- Function: in pairs, these anchor the two upper links that keep a pallet truck's lifting frame upright.
- Datum: the inner face of the tower's 3 mm back wall, and the top of a 6.35 mm steel shelf welded across the tower.
- The link's pin is 20 mm thick. Its axis runs across the truck, 107 mm ahead of the wall and 86.6 mm above the shelf.
- The gap between the two of a pair is 27 mm, for link and thrust washers.
- Each link pushes or pulls with up to 5 kN, at up to 18° from level, so one of these takes 2.5 kN.
- Both pairs' bores must line up. The tower's side walls have 28 mm holes on the pin's axis.
- 1,200 a year.

The pin stands off both the wall and the shelf, and the force on it is nearly level. A thin wall alone would give way, so the lug is a gusset that stands on the shelf along 103 mm and meets the wall along 57 mm.

At the shelf, the level part of the force gives 2.37 kN x 87 mm = 205 N·m. Its upright part, 0.79 kN, acts 55.5 mm ahead of the seam's middle and adds 44 N·m when the frame is up. Together, 249 N·m acts on 103 x 12.7 mm, which is only 11 MPa. The 12.7 mm thickness is there for the bore, where the pin presses with 2,500 / (20 x 12.7) = 10 MPa, and for stiffness sideways.

The eye is 44 mm across, which leaves 12 mm round the pin. Straight edges run from it down to the weld seams.

The outline is laser-cut from S355. Welding would pull finished bores out of line, so they are reamed to 20 mm afterwards, in one pass through the holes in the tower's sides.

CAD program (build123d, mm):

```python
"""Tower lug. x points ahead and z up; the origin lies 189.04 mm behind the wall's inner face,
758.35 mm below the shelf's top, and in the middle of the lug's thickness."""

import math
from build123d import *

WALL_T = 3.04
FORK_T = 6.35
LUG_T = 12.7
ARM = (180, 60)  # from the upper link's pin on the lifting frame, when that is down, to its pin in this lug
LINK_AT = (116, 785)
PIN_D = 20
TOWER_REAR = 186
WALL_X = TOWER_REAR + WALL_T  # inner face of the tower's back wall
SHELF_Z = 752
SHELF_FRONT = 300


def plus(a, b):
    return tuple(u + v for u, v in zip(a, b))


def polar(r, angle):
    return r * math.cos(math.radians(angle)), r * math.sin(math.radians(angle))


def outline(points, radius=0):
    """A polygon, drawn anticlockwise, with all its corners rounded."""
    area = sum(a[0] * b[1] - a[1] * b[0] for a, b in zip(points, [*points[1:], points[0]]))
    with BuildSketch() as shape:
        Polygon(*(points if area > 0 else points[::-1]), align=None)
        if radius:
            fillet(shape.vertices(), radius)
    return shape.sketch


def holes(d, *places):
    with BuildSketch() as shape:
        with Locations(*places):
            Circle(d / 2)
    return shape.sketch


LINK_END = plus(LINK_AT, ARM)

(x, z), low = LINK_END, SHELF_Z + FORK_T
with BuildPart() as lug:
    with BuildSketch(Plane.XZ):
        add(outline([(WALL_X, low), (SHELF_FRONT - 8, low), plus(LINK_END, polar(21, -15)), plus(LINK_END, polar(21, 115)), (WALL_X, z - 30)]))
        add(holes(44, LINK_END))
        add(holes(PIN_D, LINK_END), mode=Mode.SUBTRACT)
    extrude(amount=LUG_T / 2, both=True)

result = lug.part
```
